This leg serves the front left corner of a TV stand and, turned half round, the rear right one: 10,000 a year.

Datum is the centre of its top end; x points along the stand to its middle, y across the stand to its middle. The floor panel rests on top, 101 mm above the floor, and sends a 5 mm screw 35 mm down at x = -12, y = 0.

A long rail, 15 x 42 mm, butts on the face at x = 25, with 6 mm dowel holes 16 mm deep, 10 and 32 mm down. A short rail of the same section butts on the face at y = 12.5. It takes a connector bolt (5 mm hole, 11 mm thread) 28 mm down and a 6 mm dowel 10 mm down. Both rails are on the leg's centre lines.

The foot gets a bought glide, 18 mm across and 3 mm high, with a 10 mm stem for a 5 mm hole. Loads: 315 N down, or 200 N sideways at the floor.

Three neighbours fasten into the top 42 mm of this leg, so the bores must miss each other. A 50 x 25 mm section gives them room. The panel's screw, 12 mm outward of the middle, passes clear of the bolt and dowel holes from the short rail; on the centre line it would run into them.

The leg is 98 mm long, which with the glide makes 101 mm. The taper is on the inner face only. It starts 52 mm down, below the long rail, so that rail meets a flat face. The foot narrows to 30 x 25 mm, still wider than the glide, which sits in its middle.

A 200 N push across the thin direction gives 200 × 73 / (45 × 25² / 6) = 3.1 MPa at the connector bolt's hole, 73 mm above the floor. That suits 25 mm MDF, sawn, routed, bored and lacquered. With a different rail on each of two adjoining faces, the leg is handed.

The part in FreeCAD (millimetres):

```python
"""Left leg."""

import FreeCAD as App
import Part
from FreeCAD import Vector

LEG_W, LEG_T, LEG_H = 50, 25, 98
FOOT_W, TAPER_H = 30, 46
LEG_SCREW_X = 12  # outward of the leg's middle
LONG_APRON_DOWELS = (10, 32)  # below the apron's top edge
END_APRON_DOWEL, END_APRON_BOLT = 10, 28  # below the apron's top edge
DOWEL_D = 6
# Bores: diameter, depth
BOLT_BORE = (5, 12)
FACE_DOWEL = (DOWEL_D, 11)
FRAME_DOWEL = (DOWEL_D, 16)
LEG_PILOT = (3.8, 37)
GLIDE_BORE = (5, 11)


def bore(size, start, direction):
    diameter, depth = size
    return Part.makeCylinder(diameter / 2, depth, start, direction)


inner = LEG_W / 2
leg_outline = [(-inner, 0), (inner, 0), (inner, TAPER_H - LEG_H), (FOOT_W - inner, -LEG_H), (-inner, -LEG_H)]

points = [Vector(x, -LEG_T / 2, z) for x, z in leg_outline]
leg = Part.Face(Part.makePolygon(points + points[:1])).extrude(Vector(0, LEG_T, 0))

bores = [
    bore(LEG_PILOT, Vector(-LEG_SCREW_X, 0, 0), Vector(0, 0, -1)),
    bore(GLIDE_BORE, Vector((FOOT_W - LEG_W) / 2, 0, -LEG_H), Vector(0, 0, 1)),
]
bores += [bore(FRAME_DOWEL, Vector(LEG_W / 2, 0, -z), Vector(-1, 0, 0)) for z in LONG_APRON_DOWELS]
bores.append(bore(BOLT_BORE, Vector(0, LEG_T / 2, -END_APRON_BOLT), Vector(0, -1, 0)))
bores.append(bore(FACE_DOWEL, Vector(0, LEG_T / 2, -END_APRON_DOWEL), Vector(0, -1, 0)))

result = leg.cut(bores)
Part.show(result)
```
